In a blood analyser this part draws up plasma and reagent, warms them and senses the liquid's surface electrically.

Heights are from its lower end:
- A separate nozzle, 5 mm long below the end, is made to suit the bore and brazed in.
- A plastic nose with a 1.65 bore supports it from 33 to 42.
- A sleeve heater of 1.65 bore surrounds it from 42 to 139 and is glued on.
- A ferrule union for 1.6 mm tube starts at 154 and needs 9 mm of insertion.
- At least 110 µl must fit within the heated length.
- A collision pushes up on the nozzle with 6.2 N.
- It touches blood, saline and wash, and must conduct.

Yearly need: 400.

The union and heater fix the outside at 1.6 mm, so the real choice is the wall. A 1.3 mm bore holds 129 µl over the heated 97 mm. That leaves a 0.15 mm wall, which also passes heat quickly.

The thin tube still has to survive a collision. From the nose to the nozzle's end it stands free for 38 mm. As a column fixed at one end it buckles at about 60 N, against 6.2 N.

Stainless 316 resists saline and conducts for level sensing. Capillary tube is sold in this size, so the part is only cut to 163 mm, which reaches 9 mm into the union. It is passivated after the nozzle is brazed in, because brazing heat spoils the protective surface.

The part in CadQuery (millimetres):

```python
"""Needle."""

import cadquery as cq

NEEDLE_Z = (264, 432)
NEEDLE_D = 1.6
NEEDLE_BORE = 1.3
TIP_L = 5

outer = NEEDLE_D
bore = NEEDLE_BORE
length = NEEDLE_Z[1] - NEEDLE_Z[0] - TIP_L

result = cq.Workplane("XY").circle(outer / 2).circle(bore / 2).extrude(length)
```
